In a tray handling cell, a lift raises stacks of plastic trays. This part carries one stack.

Requirements, measured from the stack's centre and the lowest tray's bottom edge:
- It carries 23 trays of 0.35 kg, or 8 kg.
- The tray is hollow underneath: 283.6 x 368.6 mm inside its skirt and 8 mm deep, with the corners cut off by 9 mm. The tray should rest on its ceiling, not on its skirt.
- People set the trays down by hand, up to 3 mm aside, and the stack must then find its own place.
- Below is the lift's steel arm, 12 mm wide, running front to back from -170 to +142. Its flat top is 2 mm below the tray's edge.
- Nothing may stand above the surface that the tray rests on.
- 48 are needed a year.

From the arm's top to the tray's ceiling is 2 + 8 = 10 mm, so a flat 10 mm aluminium plate fills the height and needs no spacers. It is laser-cut to 283 x 368 with 9 mm corners, which leaves 0.3 mm to the skirt all round.

Such a close fit would catch on a tray set down by hand. The upper edge therefore gets a 4 mm chamfer, milled afterwards, which leads the skirt on from 3 mm aside. Below it the edge stays upright, and the skirt reaches 4 mm down beside it, which holds the stack in place.

Two M6 countersunk screws, 250 mm apart on the centreline, hold the plate on the narrow arm, with their heads flush. At 8 kg, strength decides nothing here. The plate weighs 2.8 kg and is anodised.

CAD program (build123d, mm):

```python
"""Platform. The origin is at the stack's centre, on the plate's underside, which is 2 mm below the lowest tray's bottom edge.
STACK_Y and PLATFORM_SCREWS are counted from the middle of the cell."""

from build123d import *

CLEAR = {2: 2.4, 3: 3.4, 4: 4.5, 5: 5.5, 6: 6.6, 8: 9, 10: 11}
TRAY = (295, 380, 28)
TRAY_STEP = 6
TRAY_CORNER = 12
STACK_Y = 455
PLATE_T = 10
PLATFORM_SCREWS = (330, 580)
PLATFORM_LEAD = 4  # leads a stack's skirt on
CUT = Mode.SUBTRACT


def turned(profile):
    """The solid of a profile of (radius, z) about z."""
    return Solid.revolve(Face(Wire.make_polygon([(r, 0, z) for r, z in profile])), 360, Axis.Z)


def repeat(solid, places, mode=Mode.ADD):
    with Locations(*places):
        add(solid, mode=mode)


def countersink(places, m, depth):
    rim = 1.12 * m  # ISO 10642
    repeat(turned([(0, -depth), (CLEAR[m] / 2, -depth), (CLEAR[m] / 2, CLEAR[m] / 2 - rim), (rim, 0), (0, 0)]), places, CUT)


def octagon(width, depth, corner, z0, z1):
    x, y = width / 2, depth / 2
    points = [(x, corner - y), (x, y - corner), (x - corner, y), (corner - x, y), (-x, y - corner), (-x, corner - y), (corner - x, -y), (x - corner, -y)]
    return Solid.extrude(Face(Wire.make_polygon([(u, v, z0) for u, v in points])), (0, 0, z1 - z0))


with BuildPart() as platform:
    add(octagon(TRAY[0] - 2 * TRAY_STEP, TRAY[1] - 2 * TRAY_STEP, TRAY_CORNER - 3, 0, PLATE_T))
    chamfer(platform.edges().group_by(Axis.Z)[-1], PLATFORM_LEAD)
    countersink([Pos(0, y - STACK_Y, PLATE_T) for y in PLATFORM_SCREWS], 6, PLATE_T)

result = platform.part
```
